The two handle arms of a strap ratchet need a cross-tie near the spool, so that an off-centre pull of up to 500 N on the grip does not spread or pinch them.

The arms are 3 mm hardened plates with their inner faces 68.2 mm apart; toothed wheels run beside them with 0.3 mm of play, so this distance matters. Each has a 5.7 mm hole for your part. Measured from the hole's axis, a sliding pawl passes 5.7 mm above, and a spring coil sits 6 mm toward the spool. Nothing may work loose on the road, in rain and salt. The joint is never opened again. Plan for 200,000 a year.

Distance is what this tie has to keep, so it is a rod with a shoulder at each end, 68.2 mm apart, and the arms are clamped against the shoulders. The rod is 8 mm thick. That leaves 1.7 mm under the sliding pawl and 2 mm to the spring, and gives each shoulder a 1.25 mm step around the 5.5 mm end.

The ends pass through the arms and are riveted into heads 8 mm across and 1.8 mm high. A 3 mm hollow in each end lets the rim roll outward with little force, so the hardened arms are not bent in riveting. This needs a soft steel: C10C, cold-headed and zinc plated before assembly. Rivets leave no thread to shake loose.

The part in FreeCAD (millimetres):

```python
"""Brace."""

import FreeCAD as App
import Part
from FreeCAD import Vector

T = 3
PLAY = 0.3                              # on each side of a wheel, a pawl and the spool
WHEEL_T = 4.5
CLEAR_W = 52                            # takes 50 mm webbing
BRACE_D = 8
BRACE_END_D = 5.5
BRACE_HEAD_D = 8
BRACE_HOLLOW = (3, 2.5)
HEAD_H = 1.8
CHEEK_X = CLEAR_W / 2
WHEEL_X = CHEEK_X + T + PLAY
ARM_X = WHEEL_X + WHEEL_T + PLAY
length = 2 * ARM_X
d = BRACE_D
end_d = BRACE_END_D
head_d = BRACE_HEAD_D
hollow = BRACE_HOLLOW

rod = Part.makeCylinder(d / 2, length, Vector(0, 0, -length / 2))
for side in (1, -1):
    out = Vector(0, 0, side)
    shoulder = side * length / 2
    tip = side * (length / 2 + T + HEAD_H)

    neck = Part.makeCylinder(end_d / 2, T, Vector(0, 0, shoulder), out)
    head = Part.makeCylinder(head_d / 2, HEAD_H, Vector(0, 0, shoulder + side * T), out)
    rim = [e for e in head.Edges if abs(e.CenterOfMass.z - tip) < 1e-4]
    head = head.makeFillet(HEAD_H - 0.4, rim)
    bore = Part.makeCylinder(hollow[0] / 2, hollow[1], Vector(0, 0, tip), -out)
    rod = rod.fuse(neck).fuse(head).cut(bore)

result = rod.removeSplitter()
Part.show(result)
```
